We need the conductor that brings the welding current down through the collector of a circle welder. It carries up to 600 A and doesn't move.

Take the top face of the brass welding ring as zero. The ring has a blind seat for it, 20.1 mm across and 25 deep, 39 from the collector's axis. Above lie control rings at mains voltage, up to 106; an insulating tube with a 20.2 bore already lines their holes. An insulating cap follows from 106 to 122, with a 20.5 hole. On top, the supply cable's lug must sit clear of the cap. Its palm is 4.5 thick, with a 10.5 hole for an M10 x 25 bolt and 2.9 of washers.

The joint in the ring is never undone; the cable is. We build 40 a year.

Heat decides the material, because the stud is boxed in by insulation. In copper, 20 mm across, it carries 600 / 314 = 1.9 A/mm². Over the 122.5 mm above the ring it loses about 2.5 W; brass would lose some four times that.

It is sawn from round bar, 147.5 long. The lower 25 fills the ring's seat and is silver-soldered there, over about 1,570 mm² of wall. The top stands 0.5 proud of the cap, so the cable lug bears on copper and not on laminate.

The top has an M10 thread, 22 deep, drilled in a jig. Lug and washers take 7.4 of the bolt's 25, so 17.6 engages, which suits soft copper. Round the thread the section falls to 236 mm², or 2.5 A/mm², still modest.

The model, in CadQuery:

```python
"""Welding stud."""

import cadquery as cq

PITCH = {3: 0.5, 4: 0.7, 5: 0.8, 6: 1, 8: 1.25, 10: 1.5, 12: 1.75, 16: 2, 20: 1.5, 27: 2, 36: 2}

RING_T = 4.5
SPACER_T = 4
RINGS = 12
CAP_T = 16
RING_STEP = RING_T + SPACER_T
STACK_L = RINGS * RING_STEP + SPACER_T
WELD_STUD_D = 20
STUD_SINK = 25
STUD_TOP = STACK_L + CAP_T + 0.5


def tap(wp, m, deep):
    """A blind thread, with its core hole three pitches deeper."""
    return wp.cboreHole(m - PITCH[m], m, deep, deep + 3 * PITCH[m])


stud = (
    cq.Workplane("XY", origin=(0, 0, -STUD_SINK))
    .circle(WELD_STUD_D / 2)
    .extrude(STUD_SINK + STUD_TOP)
)

result = tap(stud.faces(">Z").workplane(), 10, 22)
```
